In a robot's wrist, a bevel gear pushes its shaft outward with up to 0.6 kN, and this piece passes that thrust from the outer ring of the last ball bearing to the housing. Measure from that bearing's outer face. The bearing's 52 mm bore runs on for 15 mm and then opens into a seat of 160 mm. At 20 mm stands the back of a reducer's case, a ring from 146 to 160 mm across, which is bolted in afterwards. A 31 mm shaft turns through the middle. Everything runs in oil, and there is no room for screw heads. Sixty are needed a year.

The reducer's case is bolted in anyway, so it can trap the retainer, which then needs no screws. That makes the piece a flanged sleeve, turned from S355.

The sleeve is 51.96 mm outside, a sliding fit in the bearing's bore, and 15 mm long, so it meets the outer ring just as the flange reaches the seat's floor. The flange is 159.5 mm across, because it must reach past 146 to lie under the case's ring. At 4.9 mm thick it fills the 5 mm gap but for 0.1 of play, so the case still seats on its own flange.

The 46 mm bore clears the turning shaft by 7.5 mm all round and keeps the contact on the bearing's outer ring.

The part in build123d (millimetres):

```python
"""Nose retainer. It lies along z, which points outward; the bearing's outer face is at z = 105, not at 0."""

import math
from functools import cache
from typing import NamedTuple
from build123d import *

NORMAL = {"+X": (1, 0, 0), "-X": (-1, 0, 0), "+Y": (0, 1, 0), "-Y": (0, -1, 0), "+Z": (0, 0, 1), "-Z": (0, 0, -1)}
PITCH = {3: 0.5, 4: 0.7, 5: 0.8, 6: 1, 8: 1.25, 10: 1.5, 12: 1.75, 16: 2, 20: 2.5, 24: 3}
TAP_DRILL = {3: 2.5, 4: 3.3, 5: 4.2, 6: 5, 8: 6.8, 10: 8.5, 12: 10.2, 16: 14, 20: 17.5, 24: 21}
RUNNING = 0.04
LEAD_ANGLE = 20
LEAD_SLOPE = math.tan(math.radians(LEAD_ANGLE))


def polar(r, angle):
    return r * math.cos(math.radians(angle)), r * math.sin(math.radians(angle))


def ring_of(d, count, start=0, centre=(0, 0)):
    return tuple((centre[0] + u, centre[1] + v) for u, v in (polar(d / 2, start + 360 * k / count) for k in range(count)))


def spot(way, at, point=(0, 0)):
    """The plane that looks along way, at that coordinate; point holds the two other coordinates in the order x, y, z."""
    origin = list(point)
    origin.insert("XYZ".index(way[1]), at)
    return Plane(origin, x_dir=(0, 1, 0) if way[1] == "X" else (1, 0, 0), z_dir=NORMAL[way])


class Holes(NamedTuple):
    """Drilled from the face at that coordinate. kind: "clear", "ream" or "tap" (d is the thread); head: a counterbore; sink: a countersink;
    fine: the pitch of a fine thread; passage: how deep the tap's drill goes on; turn: the whole pattern is turned so far about z."""
    way: str
    at: float
    points: tuple
    d: float
    depth: float
    kind: str = "clear"
    through: bool = True
    head: tuple = ()
    sink: float = 0
    fine: float = 0
    passage: float = 0
    turn: float = 0

    @property
    def pitch(self):
        return self.fine or PITCH[self.d]

    @property
    def core(self):
        if self.kind == "tap":
            return self.d - self.fine if self.fine else TAP_DRILL[self.d]
        return self.d - 0.3 if self.kind == "ream" else self.d

    @property
    def drilled(self):
        if self.through or self.kind == "clear":
            return self.depth
        return self.passage or self.depth + (3 * self.pitch if self.kind == "tap" else 0.5)

    @property
    def point(self):
        """The drill's point, where it is drawn: under a pin."""
        return 0.3 * self.core if self.kind == "ream" and not self.through else 0

    def places(self, lift=0):
        return [Rot(0, 0, self.turn) * spot(self.way, self.at, p).offset(lift).location for p in self.points]

    def solids(self):
        line = [(0, 0), (self.d / 2, 0)]
        if self.head:
            line = [(0, 0), (self.head[0] / 2, 0), (self.head[0] / 2, -self.head[1]), (self.d / 2, -self.head[1])]
        if self.sink:
            line = [(0, 0), (self.sink / 2, 0), (self.d / 2, (self.d - self.sink) / 2)]
        line.append((self.d / 2, -self.depth))
        if self.drilled > self.depth:
            line += [(self.core / 2, -self.depth), (self.core / 2, -self.drilled)]
        one = spun([*line, (0, -self.drilled - self.point)])
        return [place * one for place in self.places()]

    def threads(self):
        return [{"male": False, "d": self.d, "pitch": self.pitch, "from": xyz(a), "to": xyz(b)} for a, b in zip(self.places(), self.places(-self.depth))]


PLUG = (10, 1, 8)


def plug_holes(way, at, points, wall, turn=0):
    """For filling and draining a gear room through that wall"""
    d, pitch, length = PLUG
    if wall < 2 * length:
        return Holes(way, at, points, d, wall, "tap", fine=pitch, turn=turn)
    return Holes(way, at, points, d, length + 4, "tap", False, fine=pitch, passage=wall, turn=turn)


class Turned(NamedTuple):
    """A turned shape along z from start: outside and bore as (diameter, z where it ends), every free edge chamfered. lead: the length of an O-ring's lead-in at its start."""
    start: float
    outside: tuple
    bore: tuple = ()
    edge: float = 0.5
    lead: float = 0

    @property
    def end(self):
        return self.outside[-1][1]

    def line(self, inner=False):
        steps, sign = (self.bore or ((0, self.end),), -1) if inner else (self.outside, 1)
        points, z = [], self.start
        for k, (d, to) in enumerate(steps):
            falls = [sign * (d - steps[j][0]) / 2 if 0 <= j < len(steps) else math.inf for j in (k - 1, k + 1)]
            a, b = (min(self.edge, fall / 2) if fall > 0.2 and d else 0 for fall in falls)
            points += [(d / 2 - sign * a, z), (d / 2, z + a)] if a else [(d / 2, z)]
            points += [(d / 2, to - b), (d / 2 - sign * b, to)] if b else [(d / 2, to)]
            z = to
        if self.lead and not inner:
            r = steps[0][0] / 2
            points[:2] = (r - self.lead * LEAD_SLOPE, self.start), (r, self.start + self.lead)
        return points

    def face(self):
        inner = self.line(True)
        while len(inner) > 2 and inner[0][0] == inner[1][0] == inner[2][0] == 0:
            inner.pop(1)
        return half_section(self.line() + inner[::-1])


def half_section(points):
    return Face(Wire.make_polygon([(r, 0, z) for r, z in points]))


def spun(points):
    return Solid.revolve(half_section(points), 360, Axis.Z)


def machine(*features):
    """Takes the features out of the piece that is being built."""
    for feature in features:
        add(feature.solids(), mode=Mode.SUBTRACT)


def xyz(place):
    return [round(v, 4) for v in place.position]


HAND = 215


@cache
def make_turned(shape, *features):
    with BuildPart() as piece:
        revolve(shape.face(), Axis.Z)
        machine(*features)
    return piece.part


class Reducer(NamedTuple):
    name: str
    length: float
    body: float
    flange: float
    flange_z: tuple
    circle: float
    bolts: int
    bolt: int
    carrier: float
    out_circle: float
    out_bolts: int  # 0: nine screws through the carrier's posts, and no lid
    out_bolt: int
    sun: float
    cranks: float
    hollow: float
    pins: int
    kg: float

    def z(self, share):
        return round(share * self.length, 1)

    @property
    def gap(self):
        return round(0.036 * self.carrier)

    @property
    def pin(self):
        return round(0.03 * self.carrier)

    @property
    def case_holes(self):
        return ring_of(self.circle, self.bolts, 180 / self.bolts)

    @property
    def out_holes(self):
        if self.out_bolts:
            return ring_of(self.out_circle, self.out_bolts)
        return tuple(polar(self.out_circle / 2, post + side) for post in (60, 180, 300) for side in (-17, 0, 17))

    @property
    def out_threads(self):
        return Holes("-Z", 0, self.out_holes, self.out_bolt, 25, "tap", False)

    def dowel(self, centre=(0, 0)):
        """Between the first two screws of the output face."""
        return ring_of(self.out_circle, 1, 180 / self.out_bolts, centre)

    def drain(self, centre=(0, 0)):
        """A closed reducer's, between two screws of the output face and clear of the posts."""
        return ring_of(self.out_circle, 1, 120 - 180 / self.out_bolts, centre)

    @property
    def closed(self):
        """It has a seal on its input, and oil of its own."""
        return bool(self.out_bolts) and not self.hollow

    @property
    def ports(self):
        """In the output face: a closed reducer's drain and its filler at the oil's level, or the single drain of a hollow one with out_bolts. Without out_bolts there are none."""
        wall = self.z(LEVEL["disc"])
        if self.closed:
            return plug_holes("-Z", 0, (*self.drain(), polar(32, 270)), wall)
        return Holes("-Z", 0, (polar(95, 150),), DRAIN_NIPPLE[0], 14, "tap", False, fine=1.5, passage=wall)


REDUCER_6 = Reducer("cycloidal reducer 41:1, 800 N m", 70, 160, 190, (45, 58), 175, 12, 8, 136, 98, 0, 8, 20, 72, 0, 40, 9.5)
DRAIN_NIPPLE = (16, 12, 19, 8, 28, 11)  # thread, its length, flats, hexagon, ferrule, bore
LEVEL = {"case": 0.08, "seal": 0.09, "bearing": 0.18, "disc": 0.31, "second disc": 0.47, "plate": 0.64, "second bearing": 0.66, "race": 0.7, "race end": 0.76, "back": 0.8, "wheel": 0.82, "lid": 0.95}  # shares of the length
OUTPUT_X = HAND - 20
NOSE_FLOOR = OUTPUT_X - REDUCER_6.length - 5
NOSE_RETAINER = Turned(105, ((52 - RUNNING, NOSE_FLOOR), (REDUCER_6.body - 0.5, NOSE_FLOOR + 4.9)), ((46, NOSE_FLOOR + 4.9),))

result = make_turned(NOSE_RETAINER)
```
